Needed: the moving table of a motion platform, 60 a year. Six leg joints carry it from below, and test fixtures bolt on top.

Measured from the table's centre, angles from +x:

- Joint feet on a 310 mm circle, 20° to each side of -30°, 90° and 210°. Each has a flange about 84 mm across, a spigot Ø51.95 × 2 mm, and four M6 screws, 44 mm apart along the pair's heading and 56 mm across, which stand 8.5 mm out of the foot.
- Fixtures: eight M6 threads on a 180 mm circle, the first at 0°.
- The upper face must be flat, at least 400 mm across, with nothing standing proud.
- Payload 50 kg, accelerated at 0.5 g and tilted 15°. The legs throw this mass about, so it should stay under 5 kg.
- Dry laboratory air.

Every kilogram here is moved by the legs, which rules out steel: a plate of this size would weigh over 10 kg. In 6061 it comes to about 3.7 kg.

The thickness follows from the screws. They reach 8.5 mm in, so 10 mm gives them nearly the full depth of thread and keeps their ends 1.5 mm under the upper face. The feet reach 155 + 42 = 197 mm from the centre, and a diameter of 440 mm leaves a 23 mm rim outside them.

The blank is laser-cut with stock on it. The rim and the six Ø52 seats are then milled in one set-up, so the seats keep their places to each other. They go right through, which leaves no depth to hold. All threads are through holes too, tapped in a jig. Rim and seats get 0.5 mm chamfers, the threads 0.3 mm, and the plate is anodised black.

The model, in CadQuery:

```python
"""Top plate."""

from math import cos, radians, sin
import cadquery as cq

LEAD_IN = 0.5       # chamfer on the rim and the seats
EDGE_BREAK = 0.3    # chamfer on the mouths of the threaded holes
TOP_D, TOP_T = 440, 10
PAYLOAD_CIRCLE, PAYLOAD_HOLES = 180, 8  # tapped M6
PAIRS = (-90, 30, 150)
UPPER_CIRCLE, UPPER_HALF_ANGLE = 310, 20
YOKE_BOLTS = (44, 56)
YOKE_THREAD = 6
PILOT_D = 52


def heading(angle):
    return cq.Vector(cos(radians(angle)), sin(radians(angle)), 0)


def seat(pair, side):
    """The frame of one leg's seat, with x along the top pin."""
    upper = heading(pair + side * (60 - UPPER_HALF_ANGLE)) * (UPPER_CIRCLE / 2)
    return cq.Plane(origin=upper, xDir=heading(pair + side * 60), normal=(0, 0, 1))


SEATS = [seat(pair, side) for pair in PAIRS for side in (1, -1)]
BOLT_SPOTS = [(u * YOKE_BOLTS[0] / 2, v * YOKE_BOLTS[1] / 2) for u in (-1, 1) for v in (-1, 1)]

TOP_SEATS = [frame.origin.toTuple()[:2] for frame in SEATS]
TOP_BOLTS = [frame.toWorldCoords(spot).toTuple()[:2] for frame in SEATS for spot in BOLT_SPOTS]

# disc with the pilot bores of the seats
plate = (
    cq.Workplane("XY")
    .circle(TOP_D / 2)
    .pushPoints(TOP_SEATS)
    .circle(PILOT_D / 2)
    .extrude(TOP_T)
    .edges("%CIRCLE")
    .chamfer(LEAD_IN)
)

# threaded holes for the yokes and the payload
plate = (
    plate.faces(">Z")
    .workplane(origin=(0, 0, 0))
    .pushPoints(TOP_BOLTS)
    .hole(YOKE_THREAD)
    .faces(">Z")
    .workplane(origin=(0, 0, 0))
    .polarArray(PAYLOAD_CIRCLE / 2, 0, 360, PAYLOAD_HOLES)
    .hole(6)
)
plate = (
    plate.edges("%CIRCLE")
    .edges(cq.selectors.RadiusNthSelector(0))
    .chamfer(EDGE_BREAK)
)

result = plate
```
